When a carriage overruns, one arm under its edge has to hit the buffer at whichever end it reaches. Measure from the carriage plate's underside and from the axis of a 12 mm pin hole in it. The buffers' axis runs along the travel, 139 mm below the plate and directly under the pin. The plunger heads are 29 mm across. At each end of normal travel the plunger's tip is 25 mm from the pin's axis, and 5 mm of that must stay free. The blow is 12.9 kN, from either side. The plate has M8 threads 39 and 65 mm before and behind the pin, 14 mm deep. Guide blocks stand 13 mm to one side of the pin's axis, and the machine frame is 173 mm below the plate. Indoors, 120 a year.

The blow bends the arm along the travel, so I set a 20 mm S355 plate on edge in that direction. It clears the guide blocks by 3 mm. The arm is 154 mm long, but its lower corners are rounded to 6 mm, so its flat faces end 148 mm down. The lowest 5.5 mm of the plunger's head is not backed. The buffer's axis still meets the flat, 9 mm above its end. Its nose is 40 mm wide, leaving the 5 mm asked for.

Below the foot the arm is 50 mm wide. There 12.9 kN × 101 mm gives 156 MPa, under half of yield.

The foot is 148 mm long and 38 mm high. Tipping about its edge puts 12 900 × 139 × 139 / 33 400 = 7.5 kN on the outermost M8 screw. A pressed-in 12 mm pin takes the shear at 114 MPa, so the screws, in 9 mm holes, don't have to.

The outline is laser cut. Only the foot's seat is milled, with the pin hole reamed in the same set-up.

The model, in build123d:

```python
"""Striker. A plate on edge: four screws in its foot take the tipping moment, the pin between them the shear."""

from build123d import *

STRIKER_T = 20
STRIKER_H = 154
STRIKER_R = 6
STRIKER_FOOT_L, STRIKER_FOOT_H, STRIKER_ROOT_L, STRIKER_NOSE_L, STRIKER_NOSE_H = 148, 38, 50, 40, 35
STRIKER_SCREW_YS = (-65, -39, 39, 65)
SHEAR_PIN_BORE = 11.97
SHEAR_PIN_DEPTH = 14.5
CLEARANCE = {3: 3.4, 5: 5.5, 6: 6.6, 8: 9, 10: 11}

side = [(STRIKER_FOOT_L / 2, 0), (STRIKER_FOOT_L / 2, -STRIKER_FOOT_H), (STRIKER_ROOT_L / 2, -STRIKER_FOOT_H),
        (STRIKER_NOSE_L / 2, STRIKER_NOSE_H - STRIKER_H), (STRIKER_NOSE_L / 2, -STRIKER_H)]
with BuildPart() as striker:
    with BuildSketch(Plane.YZ) as sketch:
        Polygon(*((-y, z) for y, z in side), *reversed(side), align=None)
        fillet([v for v in sketch.vertices() if v.Y == -STRIKER_H or abs(v.X) == STRIKER_ROOT_L / 2], STRIKER_R)
    extrude(amount=STRIKER_T / 2, both=True)
    with Locations(*((0, y) for y in STRIKER_SCREW_YS)):
        Hole(CLEARANCE[8] / 2)
    Hole(SHEAR_PIN_BORE / 2, SHEAR_PIN_DEPTH)  # the m6 pin is pressed in

result = striker.part
```
